- Folding link between a drop-out fuse's tube and its hinge; it also carries 100 A.
- Datum: hinge pin's axis; x towards the latch, z up, fuse shut.
- Pin: 12 mm, between steel cheeks 54 mm apart. Arcs in the cheeks, 37.8 mm radius, guide it sideways over the last 6 degrees.
- Tube pivot: 7.9 mm rivet at (30, 31), through two 2 mm ears, 25 mm over their outsides.
- The ears rest on a face through the pin's axis at 40 degrees, 12.5 to 25 mm out, and must stop after folding 40 degrees.
- Fixed contact: a sprung strip, face through (46.1, 7.4), 80 degrees upright, with a 13 mm pin head in its middle.
- Link tail: clamped by an M6 stud, 20 mm out on the 40-degree face.
- A catch and its coil, 25 mm wide, turn on the pin. The coil's leg bears on this part 9.4 mm from the axis, and the catch, thrown 130 degrees, stops on it.
- Swing ends at 135 degrees on a steel stop, 28 mm from the axis: 5 kN.
- A stick lifts it from below, turned 127 degrees, and its pin leaves the cheeks by slots at 12 degrees. Keepers on the stop, 11 mm under the slots' middle line, must let the hubs pass then, and hold them in while the fuse is shut.
- Outdoors; 3,000 a year.

So many faces must keep their places about one axis that a single casting is the sound answer. Investment-cast brass conducts, doesn't rust at the pivots and needs machining only at the two bores and the stud's thread.

Two 5 mm side plates stand 26 mm apart, outside the ears and the catch. A bridge joins them and carries the 40-degree face, the stud and a 20 mm lug for the rivet. With the pivot at (30, 31), a 40-degree fold moves it 27 mm back, which is what pulls the tube out of its latch. The bridge's end face stops the fold.

The plates end in 10 mm cams, one on each side of the pin head. Their metal is about 100 mm² in section together; they touch the strip along two 5 mm lines. The hubs are 52 mm over their ends, 1 mm clear of each cheek. They carry heels at 28 mm radius for the landing, and have one flat each, 9 mm from the axis, to pass the keepers. Small round shoes run in the cheeks' arcs. A 7 mm bar below joins the plates, as the stick's lifting eye.

CAD program (CadQuery, mm):

```python
"""Toggle. Two side plates, tied by the bridge and by the bar of the lifting eye. A lug on the bridge carries the pivot."""

from math import cos, radians, sin, sqrt, tan
import cadquery as cq


def along(length, angle, left=0):
    """A point (x, z) of the side view: so far along a direction, and so far to the left of it."""
    a = radians(angle)
    return cq.Vector(length * cos(a) - left * sin(a), length * sin(a) + left * cos(a))


def xyz(point, y=0):
    return cq.Vector(point.x, y, point.y)


LEAF_T = 1.2
HINGE_FITTED = 19
BRACKET_W = 60
BRACKET_T = 3
TRUNNION = cq.Vector(-10, 60)
SLOT_ANGLE = 12
SHOE_TRACK = 37.8
WALL_FOOT = cq.Vector(52, 24)
WALL_ANGLE = 80
HINGE_GUIDE = 40


def on_wall(up, inward):
    return WALL_FOOT + along(up, WALL_ANGLE, inward)


LEAF_IN = BRACKET_T + HINGE_FITTED + LEAF_T / 2
BAND_T = 2
PIVOT_D = 8
EAR_W = 25
SMALL_R = 0.5
PIVOT = cq.Vector(30, 31)
FLIP = 130
TRUNNION_D = 12
TOGGLE_T, TOGGLE_GAP = EAR_W - 2 * BAND_T - 1, EAR_W + 1  # its lug lies between the ears, its side plates outside them
TOGGLE_W, HUB_D, HUB_LENGTH, CAM_D = 36, 31.2, BRACKET_W - 2 * BRACKET_T - 2, 10
CAM = on_wall(HINGE_GUIDE, LEAF_IN + (LEAF_T + CAM_D) / 2) - TRUNNION
SHOE_D, SHOE_ROOT = 6.5, 9
SHOE = along(SHOE_TRACK - 0.3 - SHOE_D / 2, SLOT_ANGLE - 1)
EYE, EYE_BAR, EYE_BOSS = cq.Vector(11, -31), 7, 10  # the bar that the stick's prong hooks under
HEEL_R, HEEL_ANGLE, HEEL_FACE, HEEL_TIP = 28, 100, 94, 1
HEEL = along(HEEL_R, HEEL_ANGLE)
HUB_FLAT = 9
FLAT_ANGLE = 157
BRIDGE_ANGLE, BRIDGE_TO, BRIDGE_T = 40, 25, 17  # its top carries the stud, and the tube's ears rest on it
STUD_AT = 20
STUD_THREAD = 10
FLIPPER_ANGLE = 112
FLIPPER_FOOT = 3
BLADE_IN = 12.5
COIL_R = 8.5
COIL_WIRE = 1.8
WASHER = {6: (6.4, 18, 1.6), 8: (8.4, 16, 1.6)}


def corner(point):
    return cq.selectors.NearestToPointSelector(xyz(point).toTuple())


thrown, leg = FLIPPER_ANGLE + FLIP, COIL_R + COIL_WIRE / 2
heel = [HEEL + along(-20, HEEL_FACE), HEEL, HEEL + along(-1, HEEL_FACE, -6), cq.Vector(12, 6)]
bridge_end = [along(BRIDGE_TO, BRIDGE_ANGLE, z) for z in (-BRIDGE_T, 0)]
inner = cq.Workplane("XZ", origin=(0, -TOGGLE_GAP / 2, 0))  # the inner face of one side plate

# its tip is a contact cam
crotch = cq.Vector(18, -8)
eye = [EYE + along(side * EYE_BOSS / 2, 15) for side in (-1, 1)]
cam = [CAM + along(CAM_D / 2, angle) for angle in (-65, 5, 75)]
plate_t = (TOGGLE_W - TOGGLE_GAP) / 2
plate = (
    inner.moveTo(0, 0)
    .lineTo(eye[0].x, eye[0].y)
    .lineTo(eye[1].x, eye[1].y)
    .lineTo(crotch.x, crotch.y)
    .lineTo(cam[0].x, cam[0].y)
    .threePointArc(cam[1], cam[2])
    .lineTo(19, 19)
    .lineTo(4, 19)
    .close()
    .extrude(plate_t)
    .edges("|Y")
    .edges(corner(crotch))
    .fillet(5)
    .union(inner.pushPoints([EYE]).circle(EYE_BOSS / 2).extrude(plate_t))
)

# the heel lands on the stop
hub_t = (HUB_LENGTH - TOGGLE_GAP) / 2
half_flat = sqrt((HUB_D / 2) ** 2 - HUB_FLAT**2)
flat = [along(HUB_FLAT, FLAT_ANGLE, left) for left in (half_flat, -half_flat)]
hub = (
    inner.moveTo(flat[0].x, flat[0].y)
    .threePointArc(along(-HUB_D / 2, FLAT_ANGLE), flat[1])
    .close()
    .extrude(hub_t)
    .union(inner.polyline(heel[::-1]).close().extrude(hub_t))
    .edges("|Y")
    .fillet(HEEL_TIP)
)

# the corner between hub and plate, all along the hub's outline
hub_joint = cq.selectors.BoxSelector(
    (2, -TOGGLE_W / 2 - 0.5, -17), (17, -TOGGLE_GAP / 2 + 0.5, 20), boundingbox=True
)
toggle = plate.union(hub).edges(hub_joint).fillet(SMALL_R)

# the shoe squares the tube to the latch as it shuts
for d, across, foot in ((SHOE_ROOT, HUB_LENGTH, TOGGLE_W), (SHOE_D, BRACKET_W, HUB_LENGTH)):
    toggle = (
        toggle.union(inner.pushPoints([SHOE]).circle(d / 2).extrude((across - TOGGLE_GAP) / 2))
        .edges("%CIRCLE")
        .filter(lambda e: abs(e.radius() - d / 2) < 0.01 and abs(e.Center().y + foot / 2) < 0.01)
        .fillet(SMALL_R)
    )
toggle = toggle.mirror("XZ", union=True)

# the coil's leg bears on the bridge's first face, the thrown catch (the flipper) on its third
bridge = (
    cq.Workplane("XZ", origin=(0, TOGGLE_GAP / 2, 0))
    .polyline(
        [
            (leg, leg * tan(radians(BRIDGE_ANGLE))),
            (leg, 4),
            *[along(-FLIPPER_FOOT, thrown, BLADE_IN + out) for out in (-2, 4)],
            *bridge_end,
        ]
    )
    .close()
    .pushPoints([EYE])
    .circle(EYE_BAR / 2)
    .extrude(TOGGLE_GAP)
)
toggle = toggle.union(bridge)
plate_faces = toggle.faces("|Y").filter(lambda f: abs(abs(f.Center().y) - TOGGLE_GAP / 2) < 0.01)
roots = [edge for face in plate_faces.vals() for wire in face.innerWires() for edge in wire.Edges()]
toggle = toggle.newObject(roots).fillet(SMALL_R)

# lug
seat_end = along(STUD_AT + WASHER[6][1] / 2 + 1, BRIDGE_ANGLE)
middle = cq.Workplane("XZ", origin=(0, TOGGLE_T / 2, 0))
lug = (
    middle.polyline([*bridge_end[::-1], *[PIVOT + along(PIVOT_D, angle) for angle in (-17, 165)], seat_end])
    .close()
    .extrude(TOGGLE_T)
    .edges("|Y")
    .edges(corner(seat_end))
    .fillet(2)
    .union(middle.pushPoints([PIVOT]).circle(PIVOT_D).extrude(TOGGLE_T))
)
toggle = toggle.union(lug)

for at, d in ((cq.Vector(0, 0), TRUNNION_D), (PIVOT, PIVOT_D)):
    toggle = toggle.cut(
        cq.Workplane("XZ", origin=(0, BRACKET_W / 2, 0)).pushPoints([at]).circle(d / 2).extrude(BRACKET_W)
    )
stud = cq.Plane(
    origin=xyz(along(STUD_AT, BRIDGE_ANGLE)),
    xDir=xyz(along(1, BRIDGE_ANGLE)),
    normal=xyz(along(1, BRIDGE_ANGLE + 90)),
)
toggle = toggle.cut(cq.Workplane(stud).circle(6 / 2).extrude(-STUD_THREAD))  # M6

result = toggle
```
